A small circuit board with two lithium cells keeps the robot's position counters alive. It lives in a pocket in the side of a casting. Design the cover, which must also carry the board, so that both come out together when a cell is changed.

From the pocket's centre: the casting's flat face is 136 × 84 mm, the opening is 96 × 62 mm and the pocket is 46 mm deep. M4 threads lie on a 108 × 60 mm rectangle. The board is 88 × 56 mm and 1.6 mm thick, with 3.2 mm holes on an 80 × 48 mm rectangle. It weighs under 0.1 kg and must not touch the cover. Expect workshop dust, oil mist and the odd knock. Yearly need: 400.

The cover is a flat plate with no bends, so it is laser cut from 1.9 mm DC01 sheet and painted. Steel this thick takes a knock and can hold pressed-in fasteners.

At 118 × 78 mm it overlaps the opening by 11 mm at the ends and 8 mm at the long sides, which leaves a land for sealant against dust and oil. It stays 3 mm inside the casting's face at top and bottom. The corners have a radius of 4 mm.

Four 4.5 mm holes take the M4 screws. Four 4.2 mm holes on the board's 80 × 48 mm pattern take self-clinching standoffs, whose heads sink into the sheet. The board then needs no bracket, and its screws do not pass through to the outside. It leaves the pocket with the cover.

The part in build123d (millimetres):

```python
"""Battery cover."""

import math
from dataclasses import dataclass, replace
from build123d import *

Z = Vector(0, 0, 1)
PITCH = {3: 0.5, 4: 0.7, 5: 0.8, 6: 1, 8: 1.25, 10: 1.5, 12: 1.75, 16: 2}
CLEARANCE = {3: 3.4, 4: 4.5, 5: 5.5, 6: 6.6, 8: 9, 10: 11, 12: 13.5, 16: 18}
THIN_SHEET = 1.9


def corners_of(dx, dy):
    return [(dx / 2, dy / 2), (-dx / 2, dy / 2), (-dx / 2, -dy / 2), (dx / 2, -dy / 2)]


def point(place, x=0, y=0, z=0):
    return (place * Pos(x, y, z)).position


def heading(place, way=Z):
    return point(place, *way) - place.position


@dataclass(frozen=True)
class Screws:
    """A pattern of screws. The heads bear on the seat's XY plane, and the thread begins one grip below it."""

    seat: Location
    spots: list
    size: int
    length: float
    grip: float
    wall: float = 0  # thickness of the tapped wall, where the thread runs through it
    drilled: float = 0  # depth of a passage that goes on behind the thread
    kind: str = "Screw"

    def at(self, place):
        return replace(self, seat=place * self.seat)

    def seen_from(self, place):
        return self.at(place.inverse())

    def places(self, below=0):
        return [self.seat * Pos(x, y, -below) for x, y in self.spots]

    @property
    def thread_depth(self):
        return self.wall or math.ceil(self.length - self.grip + 1.5 * PITCH[self.size])

    @property
    def drill_depth(self):
        return self.wall or self.drilled or self.thread_depth + 2 * PITCH[self.size]

    @property
    def core(self):
        return round(self.size - PITCH[self.size] + 0.01, 1)

    def threads(self):
        return [{"male": False, "d": self.size, "pitch": PITCH[self.size], "from": point(p), "to": point(p, z=-self.thread_depth)} for p in self.places(self.grip)]


BATTERY_COVER = (118, 78)
BATTERY_SCREWS = Screws(Pos(0, 0, THIN_SHEET), corners_of(108, 60), 4, 8, THIN_SHEET)
BOARD_HOLES = corners_of(80, 48)
STANDOFF = 4.2


def rod(d, start, end, *places, mode=Mode.ADD):
    with Locations(*[p * Pos(0, 0, (start + end) / 2) for p in places or [Location()]]):
        Cylinder(d / 2, abs(end - start), mode=mode)


def bore(d, start, end, *places):
    rod(d, start, end, *places, mode=Mode.SUBTRACT)


def prism(sketch, start, end, place=Location(), taper=0, mode=Mode.ADD):
    """Extrudes a flat sketch along the Z of a place."""
    way = heading(place) * math.copysign(1, end - start)
    faces = [f if f.normal_at().dot(way) > 0 else -f for f in (place * Pos(0, 0, start) * sketch).faces()]
    for face in faces:
        extrude(face, abs(end - start), taper=taper, mode=mode)


def panel(width, height, radius=0, at=(0, 0)):
    """A rectangle with rounded corners; a radius of half its height makes it a stadium."""
    with BuildSketch() as sketch:
        with Locations(at):
            if radius >= height / 2:
                SlotOverall(width, height)
            elif radius:
                RectangleRounded(width, height, radius)
            else:
                Rectangle(width, height)
    return sketch.sketch


def discs(d, spots):
    with BuildSketch() as sketch:
        with Locations(*spots):
            Circle(d / 2)
    return sketch.sketch


def clearance_holes(screws, recess=0, height=0):
    bore(CLEARANCE[screws.size], -screws.grip, 0, *screws.places())
    if recess:
        bore(recess, 0, height, *screws.places())


with BuildPart() as cover:
    prism(panel(*BATTERY_COVER, 4), 0, THIN_SHEET)
    clearance_holes(BATTERY_SCREWS)
    prism(discs(STANDOFF, BOARD_HOLES), 0, THIN_SHEET, mode=Mode.SUBTRACT)

result = cover.part
```
